Job: turn a robot's side brush at 180 rpm, with jams up to 0.3 N m. The part takes its drive from a small pinion and carries the brush on its other end. z runs along its axis from the gear case's outer face, mm.

- Pinion: acetal, module 0.8, 12 teeth, 20°, profile shift +0.3, 20 away, at z = 3.8 to 9.3.
- Wheel on the pinion's shaft: 14.8 in radius, z = 9.3 to 12.3. It passes over the gear's face and comes within 5.2 of the axis.
- Upper bearing: a plain bore in the case, which is nylon with 30% glass, z = 0 to 3.8, 6.3 wide at the gear and 6.2 at its outer end.
- Lower bearing: sintered bush, 7 bore, z = 14 to 22.
- Brush: 5.6 hexagon socket, z = 27.9 to 31, held by a 2.2 thread-forming screw from the end, 7.7 mm of thread past the socket's floor.
- Case: inner radius 16.5 round the gear, lid at z = 14.

It runs greased, but hair and grit reach the brush end. The owner changes the brush now and then. 300,000 are needed a year.

Gear and shaft in one piece save a joint. Acetal runs well against the bronze bush and moulds accurately, so it is injection moulded. The acetal pinion and the glass-filled case wear it faster than plain nylon would, so the teeth and the upper journal depend on their grease.

The centre distance sets the teeth: 20 = 0.8 x (12 + 38) / 2, so 38 teeth, with a shift of -0.3 to balance the pinion. A jam puts 300 / 15.2 = 20 N on a tooth 4.8 mm wide, about 15 MPa at its root. The web is 2.4 mm thick, which limits sink.

The shaft has a 6 mm journal above and one of 6.92 mm below. The lower one tapers by draft to 6.75 mm at the bush's far end; that extra play is the price of moulding it without machining. A core hole from the top keeps the wall even.

A 5.5 mm hexagon, 3.1 mm long, drives the brush. It is the weakest section in torsion: 300 / (0.188 x 5.5³) = 10 MPa. The end has a 1.75 mm pilot hole for the screw.

The part in CadQuery (millimetres):

```python
"""Brush gear."""

import math
import cadquery as cq

DRAFT = 0.6
LEAN = math.tan(math.radians(DRAFT))
SMALL_PILOT = 1.75
FINAL_38 = (0.8, 38, -0.3)
BACKLASH = 0.08  # of a module, off each tooth
CASE_DEPTH = 14
FINAL_Z = 4
FINAL_WIDTH = 4.8
BRUSH_Z = 39.2
BRUSH_SHAFT = 7
BRUSH_HEX = 5.5


def polar(r, angle):
    return (r * math.cos(math.radians(angle)), r * math.sin(math.radians(angle)))


def teeth(plane, module, count, shift):
    """An involute spur gear of 20 degrees, with a tooth on +x."""
    pressure = math.radians(20)
    base, root, tip = module * count / 2 * math.cos(pressure), module * (count / 2 - 1.25 + shift), module * (count / 2 + 1 + shift)

    def half(r):
        roll = math.acos(min(1, base / r))
        return math.degrees((math.pi / 2 + 2 * shift * math.tan(pressure) - BACKLASH) / count + math.tan(pressure) - pressure - math.tan(roll) + roll)

    start, pitch = max(base, root), 360 / count
    middle = (start + tip) / 2
    outline = plane.moveTo(*polar(root, -half(root)))
    for k in range(count):
        angle = k * pitch
        if k:
            outline = outline.lineTo(*polar(root, angle - half(root)))
        if root < start:
            outline = outline.lineTo(*polar(start, angle - half(start)))
        outline = (
            outline.threePointArc(polar(middle, angle - half(middle)), polar(tip, angle - half(tip)))
            .lineTo(*polar(tip, angle + half(tip)))
            .threePointArc(polar(middle, angle + half(middle)), polar(start, angle + half(start)))
        )
        if root < start:
            outline = outline.lineTo(*polar(root, angle + half(root)))
    return outline.close()


def level(z):
    return cq.Workplane("XY", origin=(0, 0, z))


def cone(d, z0, z1, draft=DRAFT):
    """A round peg from z0, where it has its size, to z1, narrowing by the draft."""
    height = abs(z1 - z0)
    top = d / 2 - height * math.tan(math.radians(draft))
    way = cq.Vector(0, 0, 1 if z1 > z0 else -1)
    return cq.Workplane(obj=cq.Solid.makeCone(d / 2, top, height, cq.Vector(0, 0, z0), way))


def final_gear_blank(gear, hub):
    """Toothed rim on a web."""
    blank = teeth(level(FINAL_Z), *gear).extrude(FINAL_WIDTH)
    rim = gear[0] * gear[1] - 7
    for z in (FINAL_Z, FINAL_Z + FINAL_WIDTH - 1.2):
        blank = blank.cut(level(z).circle(rim / 2).circle(hub / 2).extrude(1.2))
    return blank


end = BRUSH_Z - 8
mouth, floor = end - 0.2, end - 9.4
hexagon = level(end - 3.3).polygon(6, 2 * BRUSH_HEX / math.sqrt(3)).extrude(3.1, taper=DRAFT)

gear = (
    final_gear_blank(FINAL_38, 8.5)
    .union(cone(6, FINAL_Z, 1))
    .union(cone(8.7, FINAL_Z + FINAL_WIDTH - 1.2, CASE_DEPTH - 0.2, 1))
    .union(cone(BRUSH_SHAFT - 0.08, CASE_DEPTH - 0.2, end - 3.3))
    .union(hexagon)
    .cut(cone(3, 1, end - 11))
    # The drafted pilot has its size halfway down.
    .cut(cone(SMALL_PILOT + (mouth - floor) * LEAN, mouth, floor))
)

result = gear
```
